- Holds four power contactors between two upright posts of an aircraft truss.
- Posts: 40 wide, flat-faced, centred 140 to each side of the panel's middle, which is the datum.
- Contactors: 380 g each, at 60 pitch (±30, ±90). Each has two M5 screws, 35 above and 35 below the middle, through feet 4 thick.
- A cover over their terminals needs two M5 threads, at ±60 and 23 above the middle.
- The back can't be reached once the truss is closed.
- Rotor vibration at 40 to 53 Hz, landings of 3 g, and outdoor air.
- Four panels a year.

With no access behind, the plate itself has to hold the threads. That sets its thickness: 8 mm of 6061 gives an M5 screw 1.6 diameters of thread, and a 12 mm screw through a 4 mm foot ends flush with the back. Thinner sheet would need nuts or inserts.

The panel is 310 long, so it laps each post by 35 mm. At 160 high that gives 5,600 mm² of bond on each side. Four contactors weigh 1.5 kg, or 45 N at 3 g, so the bond is hardly loaded and the posts need no holes.

All eleven holes lie in one flat outline. The plate is cut by laser, then drilled and tapped, and anodised against weather.

The eleventh hole is for an earth. The contactors switch 355 V, and glue and anodising insulate the plate from the truss, so without an earth a chafed lead could make it live without the insulation monitor noticing. An M5 thread on the centre line, 65 above the middle, takes a 16 mm² earth lead to the truss. A circle of 16 mm round it is masked from the anodising, and greased against weather once the lug is on. For the lead's other end, the truss's designer is asked for an M6 earth stud in a 9 mm hole, seated on bare metal, on the cross tube above the panel.

The model, in build123d:

```python
"""Switch panel. Its origin is the middle of the back, and +y points down once it is fitted."""

from build123d import *

UP = Vector(0, 0, 1)
SWITCH_PANEL = (310, 160, 8)
LANES = (-90, -30, 30, 90)  # one contactor and one pair of supply leads for each motor
CONTACTOR_SCREWS = 35
HOOD_POSTS = [(-60, -23), (60, -23)]
EARTH_SCREW = (0, -65)  # the front is masked from the anodising here, 16 across


def band(start, end, half):
    return [(start, -half), (end, -half), (end, half), (start, half)]


def plate(outline, thickness, holes=None, windows=(), corner=4):
    """A flat piece on z = 0 with rounded corners; holes: centres by diameter."""
    with BuildPart() as flat:
        with BuildSketch() as shape:
            Polygon(*outline, align=None)
            for window in windows:
                Polygon(*window, align=None, mode=Mode.SUBTRACT)
            fillet(shape.vertices(), corner)
            for d, centres in (holes or {}).items():
                with Locations(centres):
                    Circle(d / 2, mode=Mode.SUBTRACT)
        extrude(amount=thickness, dir=UP)
    return flat.part


CONTACTOR_HOLES = [(lane, way * CONTACTOR_SCREWS) for lane in LANES for way in (-1, 1)]
size = SWITCH_PANEL
holes = {5: CONTACTOR_HOLES + HOOD_POSTS + [EARTH_SCREW]}
corner = 4

result = plate(band(-size[0] / 2, size[0] / 2, size[1] / 2), size[2], holes, corner=corner)
```
